- Carries mixed water from a faucet's pivot out over the basins.
- Datum: the tube's foot, on the upright pivot axis. The fitting there has a 19 mm shoulder and a 6 mm long pilot, turned to suit the tube's bore.
- The foot stands 2 mm deep in a 19.4 mm opening.
- The outlet fitting also has a 19 mm shoulder, with a 4 mm pilot, and ends 18 mm beyond the tube. Its mouth must be 305 ± 5 mm from the axis and at least 66 mm above the datum, leaning outward by 15° at most.
- Handles, 84 to 160 mm from the axis, reach 65 mm up; the tube swings over them. Nothing may stand above 150 mm.
- 62 N may hang from the outlet.
- Both fittings are torch-brazed on. Drinking water, 60 °C; visible.
- 20,000 a year.

Bending at the foot sets the wall: 62 N × 305 mm = 18.9 Nm. I take 19 mm tube in C260 brass, which bends well. With a 1.5 mm wall the foot sees 56 MPa. A 1 mm wall would see 78 MPa, too near the yield of brass softened by the torch.

The tube rises straight for about 30 mm, turns at a radius of 35 mm, and climbs outward at 13°. That takes its underside over the handles. A 90° bend of 28.5 mm radius, 1.5 diameters, turns it down, with the outlet leaning 13°. The reach is 304.8 mm, and the top stands 129 mm above the foot.

The last 4 mm are straight for the pilot. The tube is bent over a mandrel, stress-relieved against season cracking and reamed at both ends. After brazing it is polished and chromed.

The part in FreeCAD (millimetres):

```python
"""Spout tube."""

import FreeCAD as App
import Part
from FreeCAD import Vector
from math import cos, radians, sin, tan

reach, slope, knee_z, knee_r, bend_r = 304.8, 13, 88, 35, 28.5
tube_d = 19
tube_end = 4
tip_flare = 3.5
tube_wall, tube_z = 1.5, 30.5  # a heavy wall, since brazing softens the tube's foot
shell_h = 14.5
riser = knee_z - tube_z - knee_r * tan(radians(45 - slope / 2))
drop = bend_r + tube_end + tip_flare + shell_h
run = (reach - knee_r * (1 - sin(radians(slope))) - drop * sin(radians(slope))) / cos(radians(slope)) - bend_r


def polar(length, angle):
    """A vector in the YZ plane, its angle taken from +Y towards +Z."""
    return Vector(0, length * cos(radians(angle)), length * sin(radians(angle)))


def spout_path():
    """The tube's centre line, from its foot."""
    foot = Vector(0, 0, 0)
    knee_start = Vector(0, 0, riser)
    knee_centre = Vector(0, -knee_r, riser)
    knee_mid = knee_centre + polar(knee_r, 45 - slope / 2)
    knee_end = knee_centre + polar(knee_r, 90 - slope)
    bend_start = knee_end + polar(run, 180 - slope)
    bend_centre = bend_start + polar(bend_r, 270 - slope)
    bend_mid = bend_centre + polar(bend_r, 135 - slope)
    bend_end = bend_centre + polar(bend_r, 180 - slope)
    tip = bend_end + polar(tube_end, 270 - slope)
    return Part.Wire([
        Part.LineSegment(foot, knee_start).toShape(),
        Part.Arc(knee_start, knee_mid, knee_end).toShape(),
        Part.LineSegment(knee_end, bend_start).toShape(),
        Part.Arc(bend_start, bend_mid, bend_end).toShape(),
        Part.LineSegment(bend_end, tip).toShape(),
    ])


path = spout_path()
outer = path.makePipeShell([Part.Wire(Part.makeCircle(tube_d / 2))], True, False)
bore = path.makePipeShell([Part.Wire(Part.makeCircle(tube_d / 2 - tube_wall))], True, False)
tube = outer.cut(bore)

result = tube
Part.show(result)
```
